- Lies over the staples in a stapler's magazine: keeps them down, strips them off the rising blade, and rises with the lid for loading.
- Datum: hinge axis, y forward, z up, along the magazine.
- Staples: 9.4 mm wide, crowns up to z 2.8, in a channel 9.7 mm wide. Wall tops at z 3.1 as far as y 43; the nose has two rests at z 4.8, y 55 to 55.8, 1.5 to 3.7 mm off centre.
- Blade: rear face at y 54.5, with three windows 1.8 mm wide, at 0 and ±2.7 mm. Their sills lift this part.
- Lid walls: 13.6 mm apart inside, 0.8 mm thick, with slots 1.55 mm wide passing y 9.5, z 3.5; this part hangs in them.
- A leaf spring presses at y 52.4, 2.45 to 3.6 mm off centre, with 6 to 10 N.
- A coil spring, 4.5 mm outside, climbs through the middle behind y 45.
- Indoors, unoiled; 20,000 a year.

The coil spring needs the middle and the staples need holding near their legs, so the cover is two rails joined by a bridge at the front. They lie 2.6 to 4.6 mm off centre. I stamp it from 0.8 mm 304 stainless, which needs no plating.

At the rear, heels rest on the channel's walls. From there the underside slopes down to z 3.0 at the front, 0.2 mm over the tallest crowns: close enough to hold them, without clamping the strip. A foot 1.8 mm wide runs on to y 54.3, right behind the blade, to strip the staples off it.

Two tongues, 1.4 mm wide, step up to z 4.8, pass through the outer windows and lie on the nose rests. The leaf presses on them just behind the blade.

Trunnions 1.2 mm wide reach 7.4 mm off centre into the lid's slots. The long rails can be pinched together to get them in.

The part in OpenSCAD (millimetres):

```openscad
// Cover.

$fn = 96;
eps = 0.01;

STAPLE_LEG = 4.8;
LEG_BAND = 0.2;  // No. 10 legs are up to 5 long
SHEET = 0.8;  // cover, and the magazine's floor
COVER_R = 0.8;
CAP_TOP = 11.7;
ARM_X = 6.8;
MAG_HALF = 3.1;
SEAT = 4.8;
FLOOR = SHEET - MAG_HALF;
CROWN = FLOOR + 0.1 + STAPLE_LEG;  // the legs stand on the start of the floor's bends
HEADROOM = 0.2;
FOOT_X = 0.9;
FOOT_END = 54.3;
FOOT_ROOT = 47.8;
BRIDGE_Y = 45.6;
RAIL_XS = [2.6, 4.6];
TONGUE_XS = [2, 3.4];
RISER_YS = [49.3, 51.3];
TONGUE_END = 56.2;
HEEL_YS = [8, 11];
HEEL_X = ARM_X - 0.1;
TRUNNION_W = 1.2;
TRUNNION_X = 7.4;
TRUNNION = [(HEEL_YS[0] + HEEL_YS[1]) / 2, MAG_HALF + SHEET / 2];
COVER_SLOPE = asin((CROWN + LEG_BAND + HEADROOM - MAG_HALF) / (FOOT_END - HEEL_YS[1]));
COVER_PATH = [
    for (y = [HEEL_YS[0], RISER_YS[0]]) [y, TRUNNION[1] + (y - HEEL_YS[1]) * tan(COVER_SLOPE)],
    [RISER_YS[1], SEAT + SHEET / 2],
    [TONGUE_END + eps, SEAT + SHEET / 2]
];

// [x, y, corner radius]
COVER_TONGUE = [
    [FOOT_X, FOOT_ROOT, 0.5],
    [TONGUE_XS[0], FOOT_ROOT, 0.5],
    [TONGUE_XS[0], TONGUE_END, 0.5],
    [TONGUE_XS[1], TONGUE_END, 0.5]
];
COVER_RAIL = [
    [TONGUE_XS[1], 48.4, 1],
    [RAIL_XS[1], 46, 1],
    [RAIL_XS[1], HEEL_YS[1], 0.5],
    [HEEL_X, HEEL_YS[1], 0.4],
    [HEEL_X, TRUNNION[0] + TRUNNION_W / 2, 0.2],
    [TRUNNION_X, TRUNNION[0] + TRUNNION_W / 2, 0.2],
    [TRUNNION_X, TRUNNION[0] - TRUNNION_W / 2, 0.2],
    [HEEL_X, TRUNNION[0] - TRUNNION_W / 2, 0.2],
    [HEEL_X, HEEL_YS[0], 0.4],
    [RAIL_XS[0], HEEL_YS[0], 0.5],
    [RAIL_XS[0], BRIDGE_Y, 1.5]
];  // its taper finds the channel

function xy(c) = [c[0], c[1]];

// The points of one corner, rounded by its radius.
function rounded(before, corner, after) =
    let (
        p = xy(corner),
        r = corner[2],
        d0 = p - xy(before),
        d1 = xy(after) - p,
        heading = atan2(d0[1], d0[0]),
        turn = atan2(cross(d0, d1), d0 * d1),
        side = sign(turn),
        start = p - d0 / norm(d0) * r * tan(abs(turn) / 2),
        centre = start + side * r * [-sin(heading), cos(heading)],
        steps = max(1, ceil($fn * abs(turn) / 360))
    )
    r == 0 ? [p] : [
        for (i = [0:steps])
            let (a = heading + turn * i / steps)
            centre + side * r * [sin(a), -cos(a)]
    ];

// A polygon with rounded corners.
module outline(corners) {
    n = len(corners);
    polygon([
        for (i = [0:n - 1])
            each rounded(corners[(i + n - 1) % n], corners[i], corners[(i + 1) % n])
    ]);
}

// The corners of a symmetric outline, from those right of its middle.
function both_sides(half) = concat(
    half,
    [for (i = [len(half) - 1:-1:0]) [-half[i][0], half[i][1], half[i][2]]]
);

// The section of a strip that is bent along a centre line.
module bent(path, thickness, radius) {
    n = len(path) - 1;
    angles = [
        for (i = [0:n - 1])
            atan2(path[i + 1][1] - path[i][1], path[i + 1][0] - path[i][0])
    ];
    outline([
        for (side = [1, -1])
            for (k = [0:n])
                let (
                    i = side > 0 ? k : n - k,
                    a = angles[max(i - 1, 0)],
                    b = angles[min(i, n - 1)],
                    reach = side * thickness / 2 / cos((b - a) / 2),
                    // the inside of a bend has the given radius
                    r = a == b ? 0 : (b - a) * side > 0 ? radius : radius + thickness
                )
                [
                    path[i][0] - reach * sin((a + b) / 2),
                    path[i][1] + reach * cos((a + b) / 2),
                    r
                ]
    ]);
}

module strip() {
    rotate([90, 0, 90])
        linear_extrude(height = 2 * (TRUNNION_X + eps), center = true)
            bent(COVER_PATH, SHEET, COVER_R);
}

module blank() {
    linear_extrude(height = CAP_TOP)
        outline(both_sides(concat(
            [[FOOT_X, RISER_YS[0] - COVER_R, 0]],
            COVER_TONGUE,
            COVER_RAIL
        )));
}

module foot() {
    translate([0, COVER_PATH[0][0], COVER_PATH[0][1]])
        rotate([COVER_SLOPE, 0, 0])
            translate([-FOOT_X, FOOT_ROOT - HEEL_YS[0], -SHEET / 2])
                cube([2 * FOOT_X, FOOT_END - FOOT_ROOT, SHEET]);
}

module cover() {
    union() {
        intersection() {
            strip();
            blank();
        }
        foot();
    }
}

cover();
```
